A camera drone's roll yoke needs its cross member: it runs sideways behind the camera, is held in the middle by the roll motor's plates, and carries a forward arm near each end.

Measured along it from the roll axis, plus towards the tilt motor, 25 mm clamps 9 wide sit at -145 (a radio box, whose floor is at -151), -131, -93, -24, 24, 99 and 137. Spring pins of 5 mm cross its axis at -112 and 118, vertically, and at -36.5 and 36.5, fore and aft.

The worse arm puts 81 N on it at 3 g, 184 mm ahead of its axis. Count on 4.5 N m of grip per clamp once the nylon has settled. Thirty a year.

Twist decides this piece: 81 N at 184 mm is 15 N m. Two settled clamps at an elbow hold only 9, so the pins have to carry it.

A closed round tube is the light answer to twist. I use 25 x 1 in 6061-T6, where 15 N m makes 17 MPa of shear. Each pin pushes on a wall with 15 / 0.024 = 625 N. Over 5 x 1 mm that is 125 MPa, which the alloy bears.

The tube is 293 mm long, from -150 to 143. That covers the outer clamps fully and stops 1 mm short of the radio box's floor. The four 5 mm holes lie 38, 113.5, 186.5 and 268 mm from the box end. The two middle ones run fore and aft, so they miss the top and bottom fibres where the arms' weight bends the tube most. It is sawn from drawn tube, cross-drilled in a jig so that the holes keep their angles, and anodised black.

The part in build123d (millimetres):

```python
"""Yoke tube. It runs along +x from its box end, which lies at -150 from the roll axis; z is up."""

from build123d import *

TUBE_D, TUBE_WALL = 25, 1
PLATE, THICK_PLATE = 2, 3
HALF = 15  # from the tube's axis to a plate
FACE = HALF + PLATE
KEY_D = 5
UNIT_OUT = 28
ELBOW_CLAMPS = (-26, 12)
YOKE_KEY = 36.5
ELBOW_KEY = sum(ELBOW_CLAMPS) / 2
CAGE_NEAR, CAGE_FAR = -91, 94  # outer faces of the side posts of the camera's cage, from the roll axis
AXLE_FLANGE = 6
TILT_X = CAGE_FAR + THICK_PLATE + UNIT_OUT
IDLER_X = CAGE_NEAR - THICK_PLATE - AXLE_FLANGE - 2 - FACE
LINK_BOX_X = IDLER_X - 32
YOKE_TUBE = (LINK_BOX_X + 1, TILT_X + 18)


def tube(length):
    with BuildPart() as stock:
        with BuildSketch(Plane.YZ):
            Circle(TUBE_D / 2)
            Circle(TUBE_D / 2 - TUBE_WALL, mode=Mode.SUBTRACT)
        extrude(amount=length)
    return stock.part


YOKE_TUBE_KEYS = [(x - YOKE_TUBE[0], angle) for x, angle in ((IDLER_X - ELBOW_KEY, 0), (-YOKE_KEY, 90), (YOKE_KEY, 90), (TILT_X + ELBOW_KEY, 0))]
length = YOKE_TUBE[1] - YOKE_TUBE[0]
keys = YOKE_TUBE_KEYS

with BuildPart() as drilled:
    add(tube(length))
    with Locations(*[Pos(x, 0) * Rot(angle, 0, 0) for x, angle in keys]):
        Cylinder(KEY_D / 2, 2 * TUBE_D, mode=Mode.SUBTRACT)

result = drilled.part
```
